M5 bolts hold clips, rails and rings on a drone's frame beams. The beams are thin box tubes, and this part keeps a tight bolt from squeezing them.

- Beam: 40 mm across, 2 mm walls, aluminium.
- The bolt crosses both walls. One wall has a 5.5 mm hole; the other may be opened to 8.2 mm.
- The bolt's head or nut sits on the side with the larger hole.
- Bolt tension: about 5 kN.
- It must go in from outside after the beam is welded into the frame.
- Wash water gets into the beam.
- 6,400 a year, so no fitting work.

A plain tube round the bolt carries the clamping force past the near wall. It slides in through the 8.2 mm hole and stands on the inside of the far wall.

Drawn 6061-T6 tube of 8 x 1.2 mm fits that hole and leaves a 5.6 mm bore for the bolt. Its section is 25.6 mm², so 5 kN gives 195 MPa, under the alloy's yield of about 275 MPa.

The length is 38.5 mm: 38 mm from the far wall's inside to the near wall's outside, and 0.5 mm more. The head or nut therefore always lands on the spacer and never on the thin wall. At this number it is simply sawn, tumbled and anodised.

The part in build123d (millimetres):

```python
"""Short spacer."""

from build123d import *

SIDE_BEAM_W, SIDE_BEAM_WALL = 40, 2
SPACER_D, SPACER_WALL, SPACER_PROUD = 8, 1.2, 0.5  # keep the bolts from crushing the beam


def outline(points, radius=0):
    """A polygon, its corners rounded."""
    if sum(a[0] * b[1] - a[1] * b[0] for a, b in zip(points, [*points[1:], points[0]])) < 0:
        points = points[::-1]
    with BuildSketch() as sketch:
        Polygon(*points, align=None)
        if radius:
            fillet(sketch.vertices(), radius)
    return sketch.sketch


def turned(profile):
    """A solid of revolution about z from (radius, z) corners."""
    with BuildPart() as part:
        revolve(Plane.XZ * outline(profile), Axis.Z)
    return part.part


def ring(bore, d, h, z=0):
    return turned([(bore / 2, z), (d / 2, z), (d / 2, z + h), (bore / 2, z + h)])


length = SIDE_BEAM_W

result = ring(SPACER_D - 2 * SPACER_WALL, SPACER_D, length - SIDE_BEAM_WALL + SPACER_PROUD, SIDE_BEAM_WALL - length)
```
